The motors and electronics of a pool cleaner sit in a plastic box that opens downward. Close it against water at 2.5 m. Datum: the middle of the opening, in the plane of its flat rim.

- Opening: 266 x 84 mm, corners R5. The flange round it is 15.5 mm wide and flat.
- Screw bosses in the flange, for 3.5 mm screws: x = ±23, ±70 and ±117 at y = ±53.5, and x = ±144.5 at y = ±24.
- Seal: a ring of 3 mm cord, 225 mm bore. The box has no groove for it.
- A water sensor must be screwed down inside at x = 95, y = 0, 5.5 mm above the rim.
- Below, the base plate's ribs begin 6.3 mm under the rim. They are 1.8 mm wide and run across at x = -136, -89, -42, 5, 52 and 99. Between them 11 mm are free.
- The lid comes off for repair and must seal again. 0 to 45 °C, chlorinated water.
- 5,000 a year.

At 2.5 m the water presses with 0.0245 MPa. Over the seal's 274 x 92 mm that is about 620 N, and it pushes the lid onto its seal. At that depth the screws need only close the joint, and their spacing of about 47 mm keeps the flange flat between them. In less than 1.7 m of water, the air shut in pushes the lid off: warmed by the motors from 20 to 70 °C, it gains 0.017 MPa, or about 440 N once the cleaner is lifted out. That is 27 N for each of the 16 screws, which is little for their size.

The groove is in the lid, between two raised lands. It is 4 mm wide and 2.3 mm deep, so the 3 mm cord is squeezed by 23%. The lands meet the flange and stop the screws from crushing it further. A thin lip inside the opening centres the lid.

The plate is 3.5 mm thick, and with the groove's depth it ends 5.8 mm under the rim. The screws' heads reach 8.7 mm, between the base plate's ribs. More thickness has no room below, so six cross ribs stand inside. They nearly double the stiffness across the 84 mm span.

Each rib ends 5 mm short of the lip on both sides, where it carries little, so that a leak runs past it to the water sensor. Ribs that ran into the lip would dam the lid's floor, 4.3 mm deep, and about 65 ml could stand there from a leak at the far end before any reached the sensor.

Glass-filled polypropylene is stiff and takes up almost no water. One moulding includes groove, ribs, holes and the sensor's boss.

The model, in build123d:

```python
"""Box lid. The brief's datum, the middle of the opening in the plane of its rim, lies at x = -5, y = 0, z = 28 here; z points up into the box."""

import functools
import math
from build123d import *

BOX_X = (-138, 128)
BOX_Y = 42
BOX_R = 5
BOX_Z = 28
BOX_WALL = 3.5
BOX_DRAFT = 1
FLANGE_W = 15.5
LID_BOSS_D = 7.6
LID_SCREW_OUT = 11.5
LID_SCREW_XS, LID_SCREW_YS = (-122, -75, -28, 18, 65, 112), (-24, 24)
ORING_OUT = 4
GROOVE_W = 4
GROOVE_DEPTH = 2.3
SENSOR_X = 90
SMALL = (2.9, 9.5)
LID_SCREW = (3.5, 16)
BOX_PILOT = {2.9: 2.5, 3.5: 3, 4.2: 3.6}
CLEAR = {2.9: 3.4, 3.5: 4.2, 4.2: 5, 4: 4.5}
DRAFT = 0.6


def lean(height, angle=DRAFT):
    """How far a face at that angle runs out over a height."""
    return height * math.tan(math.radians(angle))


def turned(*profile):
    """A solid of revolution about z through (r, z) corners."""
    with BuildPart() as body:
        with BuildSketch(Plane.XZ):
            Polygon(*profile, align=None)
        revolve(axis=Axis.Z)
    return body.part


def pin(d, z0, z1, draft=DRAFT):
    """A round boss or core pin, d across at z0, that narrows toward z1."""
    return turned((0, z0), (d / 2, z0), (d / 2 - lean(abs(z1 - z0), draft), z1), (0, z1))


def pad(w, h, r, z0, z1, draft=DRAFT):
    """A rounded rectangle, w by h at z0, that narrows toward z1."""
    with BuildPart() as body:
        with BuildSketch(Plane((0, 0, z0), x_dir=(1, 0, 0), z_dir=(0, 0, z1 - z0))):
            RectangleRounded(w, h, r) if r else Rectangle(w, h)
        extrude(amount=abs(z1 - z0), taper=draft)
    return body.part


LID_Z = BOX_Z - GROOVE_DEPTH - BOX_WALL
LID_SCREWS = [(x, side * (BOX_Y + LID_SCREW_OUT)) for x in LID_SCREW_XS for side in (-1, 1)] + [(x + way * LID_SCREW_OUT, y) for x, way in zip(BOX_X, (-1, 1)) for y in LID_SCREW_YS]
SENSOR_Z = BOX_Z + 5.5


def box_layer(out, z0, z1, draft=BOX_DRAFT):
    """The box's plan, so far out from its inside at the rim."""
    return Pos(sum(BOX_X) / 2, 0) * pad(BOX_X[1] - BOX_X[0] + 2 * out, 2 * (BOX_Y + out), BOX_R + out, z0, z1, draft)


@functools.cache
def make_box_lid():
    floor = BOX_Z - GROOVE_DEPTH
    with BuildPart() as lid:
        add(box_layer(FLANGE_W, floor, LID_Z, 2))
        for out, width, top in ((ORING_OUT + GROOVE_W / 2 + 2, 2, BOX_Z), (ORING_OUT - GROOVE_W / 2, 2.4, BOX_Z)):  # the two lands of the O-ring's groove
            add(box_layer(out, floor, top, 2) - box_layer(out - width, top, floor, 2))
        add(box_layer(-0.3, floor, BOX_Z + 2.5, 2) - box_layer(-1.9, BOX_Z + 2.5, floor, 2))  # pilot lip
        with Locations(*[(x, 0) for x in LID_SCREW_XS]):  # cross ribs; a leak runs round their ends to the water sensor
            add(pad(2.2, 2 * BOX_Y - 14, 0, floor, BOX_Z + 2, 1))
        with Locations(*LID_SCREWS):
            add(pin(LID_BOSS_D + 0.2, floor, BOX_Z, 2))
            add(pin(CLEAR[LID_SCREW[0]] + 0.1, BOX_Z, LID_Z), mode=Mode.SUBTRACT)
        with Locations((SENSOR_X, 0)):
            add(pin(6.6, floor, SENSOR_Z))
            add(pin(BOX_PILOT[SMALL[0]], SENSOR_Z, floor - 1, 0.5), mode=Mode.SUBTRACT)
    return lid.part


result = make_box_lid()
```
